This is the middle shell of a servo motor: it holds the stator core, carries its heat away and joins the two end housings.

Measured from its front face:
- The front housing enters with a spigot of 128 mm, 6.5 mm long.
- The core is 130.1 mm across and 70 mm long and starts at 14 mm. It is bonded in with epoxy cured at 150 °C and must stay gripped down to −25 °C.
- The rear housing's face is at 110.5 mm, with a spigot of 132 mm, 6.5 mm long.
- Four M6 screws enter each end, up to 16 mm deep, at (−39, 63.5) from the axis and its quarter turns, all seen from the rear.

The body stays within a 140 mm square. Four M10 screws with 16 mm heads, on a 160 mm circle at the corners, must pass outside it along the whole length. Torque reaches 36 N m. Both spigots carry O-rings. We build 4,000 a year.

Everything outside is the same from end to end, so an extruded 6063-T6 section, sawn and bored, does the job without draft. It also conducts heat well.

The outline is a 141 mm round with four 90 mm flats at 140 mm. At the corners that leaves 80 − 8 − 70.5 = 1.5 mm beside each M10 head, and the flats give metal for the M6 threads.

The bore steps down from 132 through 130 to 128 mm, so one chucking from the rear cuts all three in line. The 1 mm step at the front stops the core. Lead-ins at both ends let the O-rings pass.

The core is 0.1 mm larger than its 130 mm seat, so it goes into a hot housing. At 150 °C the seat has outgrown it by 11.5e-6 × 130 K × 130 mm = 0.19 mm, which leaves 0.09 mm for the epoxy.

The wall over the core is 5 mm at the flats. From 150 to −25 °C it wants to shrink 11.5e-6 × 175 = 0.2% more than the steel. If the core were rigid, that would be 0.002 × 69 GPa = 140 MPa, below the alloy's yield.

CAD program (build123d, mm):

```python
"""Stator housing. z runs along the axis to the rear, from the motor's mounting face; this part's front face is at z = 18."""

from functools import cache
from math import radians, tan
from build123d import *

FRAME = 140  # across the flats
FLAT_W = 90  # width of each flat
ROUND_D = 141  # the round between the flats
FLAT_EDGE_R, FLAT_ROOT_R = 4, 6
Z_HOUSING = 18
Z_REAR = 128.5
SEAM = 0.3  # chamfer at the seams
BOX_REACH = 106
BOX_KNEE = 80
BOX_FACE_W = 67
BOX_KNEE_R, BOX_EDGE_R = 14, 4
SCREW_ALONG, SCREW_OUT = 39, 63.5  # the housing screws form a pinwheel
FRONT_REGISTER_D = 128
REAR_REGISTER_D = 132
SPIGOT_L = 6.5
SEAL_LEAD_L, SEAL_LEAD = 1.5, 0.5  # the lead-in that a seal passes
Z_STACK = 32
STATOR_D = 130
PITCH = {4: 0.7, 5: 0.8, 6: 1, 8: 1.25, 12: 1.25}
HOUSING_TAP = (6, 18, 22)
DRILL_POINT = 140


def pinwheel(x, y):
    return [(x, y), (-y, x), (-x, -y), (y, -x)]


def slope(length, angle):
    return length * tan(radians(angle))


HOUSING_SCREWS = pinwheel(-SCREW_ALONG, SCREW_OUT)


def turned(*points):
    """A body of revolution through (radius, z) points."""
    with BuildPart() as body:
        with BuildSketch(Plane.XZ):
            with BuildLine():
                Polyline(*points, close=True)
            make_face()
        revolve(axis=Axis.Z)
    return body.part


def tapped(places, tap, z, way):
    """Blind tapped holes from z: the thread at its major diameter, then the tap drill and its point."""
    d, thread, drilled = tap
    core = round(d - PITCH[d], 1) / 2
    section = [(0, 0), (d / 2, 0), (d / 2, thread), (core, thread), (core, drilled), (0, drilled + slope(core, 90 - DRILL_POINT / 2))]
    hole = turned(*[(r, z + way * deep) for r, deep in section])
    return [Pos(x, y) * hole for x, y in places]


def corners(sketch, test):
    return [v for v in sketch.vertices() if test(v.X, v.Y)]


def near(a, b):
    return abs(a - b) < 1e-3


@cache
def frame_outline(box=False):
    """Four flats on a round, with the corners left clear for the mounting screws. box=True adds the rear housing's connector box, which this part doesn't have."""
    with BuildSketch() as outline:
        Circle(ROUND_D / 2)
        Rectangle(FRAME, FLAT_W)
        Rectangle(FLAT_W, FRAME)
        Rectangle(FRAME, FRAME, mode=Mode.INTERSECT)
        if box:
            add(box_outline())
        fillet(corners(outline, lambda x, y: near(x * x + y * y, ROUND_D**2 / 4) and near(min(abs(x), abs(y)), FLAT_W / 2)), FLAT_ROOT_R)
        fillet(corners(outline, lambda x, y: near(max(abs(x), abs(y)), FRAME / 2) and near(min(abs(x), abs(y)), FLAT_W / 2)), FLAT_EDGE_R)
    return outline.sketch


def box_corners():
    side = [(-SCREW_OUT, FLAT_W / 2), (-BOX_KNEE, FLAT_W / 2), (-BOX_REACH, BOX_FACE_W / 2)]
    return side + [(x, -y) for x, y in reversed(side)]


@cache
def box_outline():
    with BuildSketch() as outline:
        Polygon(*box_corners(), align=None)
        fillet(corners(outline, lambda x, y: near(x, -BOX_KNEE)), BOX_KNEE_R)
        fillet(corners(outline, lambda x, y: near(x, -BOX_REACH)), BOX_EDGE_R)
    return outline.sketch


def housing_bore():
    """(radius, z) from the rear: register, stator seat, the stator's shoulder, register"""
    rear, seat, front = REAR_REGISTER_D / 2, STATOR_D / 2, FRONT_REGISTER_D / 2
    step = Z_REAR - SPIGOT_L - 1
    return [(rear + SEAL_LEAD, Z_REAR), (rear, Z_REAR - SEAL_LEAD_L), (rear, step), (seat, step - 3), (seat, Z_STACK), (front, Z_STACK),
            (front, Z_HOUSING + SEAL_LEAD_L), (front + SEAL_LEAD, Z_HOUSING)]


with BuildPart() as housing:
    extrude(Pos(0, 0, Z_HOUSING) * frame_outline(), amount=Z_REAR - Z_HOUSING)
    chamfer(housing.edges().filter_by(Plane.XY), SEAM)
    add(turned((0, Z_REAR), *housing_bore(), (0, Z_HOUSING)), mode=Mode.SUBTRACT)
    add(tapped(HOUSING_SCREWS, HOUSING_TAP, Z_HOUSING, 1) + tapped(HOUSING_SCREWS, HOUSING_TAP, Z_REAR, -1), mode=Mode.SUBTRACT)

result = housing.part
```
